To show whether a cable connector is live, a detector touches the outer end of this part, which picks up the voltage through solid rubber. Measured out from the cable's axis, the live core has a radius of 12 mm and must stay 5.5 mm or more away, the earthed skin lies at 21 mm with a round opening 25 mm across, the rubber boss in that opening ends at 34.5 mm, and an earthing cap presses on the part's end at 35.5 mm. Rubber is injected round it under pressure while the mould holds it by its outer end; the coupling should be about 1 pF, and 100,000 are needed a year.

Coupling needs area close to the core, while the detector needs only a small contact outside. That gives a disc on a stem.

The disc is 18 mm across and starts 18 mm from the cable's axis, so 6 mm of rubber separates it from the core. Taken as flat plates, that gives 8.85 × 2.9 × 0.000254 / 0.006 = 1.1 pF. It also passes the skin's opening with 3.5 mm to spare all round. Its edges are rounded by 1 mm.

The stem is 8 mm across and the whole piece 17.5 mm long, which puts its end 1 mm proud of the boss for the cap to press on. The 2.5 mm disc takes about 12 mm of 8 mm wire, or 1.5 diameters, so brass wire heads in one blow with little scrap. An M4 thread, 9 mm deep in the outer end, screws it to a pin of the mould, so the injected rubber cannot shift it.

CAD program (build123d, mm):

```python
"""Test electrode. Z runs outward from the disc's inner face, which lies 18 mm from the cable's axis."""

from math import radians, tan
from build123d import *

ELECTRODE_LONG = 17.5
STEM_R = 4
DISC_R = 9
DISC_THICK = 2.5
HOLD_D, HOLD_DEEP, HOLD_DRILL, HOLD_DRILLED = 4, 9, 3.3, 12  # M4, by which the electrode is screwed to a pin of the mould
UPRIGHT = Plane.ZX


def revolved(*outline, about=Plane.XY):
    """A round solid from points (along, radius) or (along, radius, corner radius), closed on its axis."""
    points = [(outline[0][0], 0), *outline, (outline[-1][0], 0)]
    with BuildPart() as body:
        with BuildSketch(about) as section:
            Polygon(*dict.fromkeys(p[:2] for p in points), align=None)
            for along, radius, corner in (p for p in points if len(p) == 3):
                fillet(section.vertices().sort_by_distance((along, radius, 0))[0], corner)
        revolve(axis=Axis(about.origin, about.x_dir))
    return body.part


def drill_point(d):
    """The depth of a 140 degree drill's point."""
    return d / 2 * tan(radians(20))


def electrode_body():
    return revolved((0, DISC_R, 1), (DISC_THICK, DISC_R, 1), (DISC_THICK, STEM_R, 0.8), (ELECTRODE_LONG, STEM_R, 0.5), about=UPRIGHT)


floor, r = ELECTRODE_LONG - HOLD_DRILLED, HOLD_DRILL / 2
with BuildPart() as electrode:
    add(electrode_body())
    add(revolved((floor - drill_point(HOLD_DRILL), 0), (floor, r), (ELECTRODE_LONG, r), about=UPRIGHT), mode=Mode.SUBTRACT)
    with Locations((0, 0, ELECTRODE_LONG)):
        Hole(HOLD_D / 2, HOLD_DEEP)

result = electrode.part
```
